- A hand clamp that pulls a tank's lid up against its seal and stays shut by itself.
- Datum: the pivot axis, X, above the lid's centre, lid shut; Z up, user at −Y.
- Pivot: two ears on the lid at X ±28 to ±30, with 6 mm holes.
- Reaction: the tank's dome, 226 mm in radius, centre at Z −264. An oval neck, 103 by 119 mm, rises from it to Z −32.5.
- End caps, bought: for 5.5 mm wire, 7.5 mm across; their tip stands 3 mm beyond the wire.
- Lever stop: the lid's edge near Y −41, Z −24.
- A guard ring stands 112 mm from the centre.
- Lift: 320 N on the lid, with a hand force of at most 80 N.
- 3,000 a year; about 3,000 closings each, often wet.

One bent wire can be pivot, legs, lever and spring at once. I use 5.5 mm spring-hard 301 stainless, which the caps fit. Each leg carries 160 N at about 29 mm from its ear, which makes 4.6 N·m. The dome slopes 15° under the foot, so it also pushes the foot outward with up to 43 N, 46 mm below the journal: 2.0 N·m more. 6.6 N·m over 16.3 mm³ is about 405 MPa, too much for soft 304.

Shut, the journals run out to X ±55, so the legs straddle the neck, and the legs splay 7°. They lean 6° past dead centre, and the wire's spring presses the lever onto the lid's edge. A bail bent to this shut shape would raise the lid to its seal but press it there with far less than 320 N. So I draw the free shape, with each journal set 7° further down at X ±38. This takes out the splay and puts the wire's ends 5.4 mm further in and 2.4 mm lower, and clamping springs them back. The bender trims the set until the lift is 320 N.

The lever is a loop 27.5 mm wide that reaches 83 mm forward, inside the guard ring. Its end turns up 8° and leaves about 29 mm above the dome for fingers. All bends have an 11 mm radius, two wire diameters. I estimate 70 N by hand, to be tested. Nothing holds the bail when open.

The part in FreeCAD (millimetres):

```python
"""Bail, in its free shape."""

import FreeCAD as App
import Part
from FreeCAD import Vector
from math import cos, radians, sin, sqrt, tan

BODY_R = 114
SHELL_TOP = 436
CROWN_R = 226
KNUCKLE_R = 30
HEAD_FLANGE = 6
TOP_Z = SHELL_TOP + HEAD_FLANGE
CROWN_DROP = sqrt((CROWN_R - KNUCKLE_R) ** 2 - (BODY_R - KNUCKLE_R) ** 2)  # crown's centre under the knuckle's
WIRE, BEND_R = 5.5, 11
BAIL_Z = 529
JOURNAL_X = 55  # the feet straddle the neck, which centres the bail as it shuts
PRELOAD_X, PRELOAD = 38, 7  # free, each journal is bent down here by so many degrees, trimmed until the lift is 320 N
LEG_SPLAY, PAST_CENTRE = 7, 6
LEVER_DROOP, LEVER_ARM, LOOP_RISE, LOOP_ARM = 26.8, 55, 8, 31
CAP_D = 7.5
CAP_TIP = 3


def leg(side):
    """Top of a leg of the shut bail, its direction, and the length at which the foot's round tip meets the dome."""
    top = Vector(side * JOURNAL_X, 0, 0)
    way = Vector(
        side * tan(radians(LEG_SPLAY)), sin(radians(PAST_CENTRE)), -cos(radians(PAST_CENTRE))
    ).normalize()
    out = top + Vector(0, 0, BAIL_Z - TOP_Z + CROWN_DROP)
    centre = -out.dot(way) - sqrt(out.dot(way) ** 2 - out.Length**2 + (CROWN_R + CAP_D / 2) ** 2)
    return top, way, centre + CAP_D / 2 - CAP_TIP


def preset(p):
    """Where a point of the shut bail, outside PRELOAD_X, lies when the bail is free."""
    x, angle = p.x - PRELOAD_X, radians(PRELOAD)
    return Vector(PRELOAD_X + x * cos(angle) + p.z * sin(angle), p.y, p.z * cos(angle) - x * sin(angle))


def bail_corners():
    """Corners of the free wire's centre line, from foot to foot; the journals lie on the x axis as far as PRELOAD_X."""
    top, way, length = leg(1)
    root = Vector(BEND_R, 0, 0)
    droop, rise = radians(LEVER_DROOP), radians(LOOP_RISE)
    knee = root + Vector(0, -cos(droop), -sin(droop)) * LEVER_ARM
    loop = knee + Vector(0, -cos(rise), sin(rise)) * LOOP_ARM
    half = [preset(top + way * length), preset(top), Vector(PRELOAD_X, 0, 0), root, knee, loop]
    return half + [Vector(-p.x, p.y, p.z) for p in reversed(half)]


corners = bail_corners()
edges = []
at = corners[0]
for a, b, c in zip(corners, corners[1:], corners[2:]):
    into, out = (b - a).normalize(), (c - b).normalize()
    half_turn = into.getAngle(out) / 2
    back = BEND_R * tan(half_turn)
    start, end = b - into * back, b + out * back
    middle = b + (out - into).normalize() * (BEND_R / cos(half_turn) - BEND_R)
    if (start - at).Length > 0.01:
        edges.append(Part.LineSegment(at, start).toShape())
    edges.append(Part.Arc(start, middle, end).toShape())
    at = end
edges.append(Part.LineSegment(at, corners[-1]).toShape())
path = Part.Wire(edges)

profile = Part.Wire([Part.Circle(corners[0], corners[1] - corners[0], WIRE / 2).toShape()])
result = path.makePipeShell([profile], True, False)
Part.show(result)
```
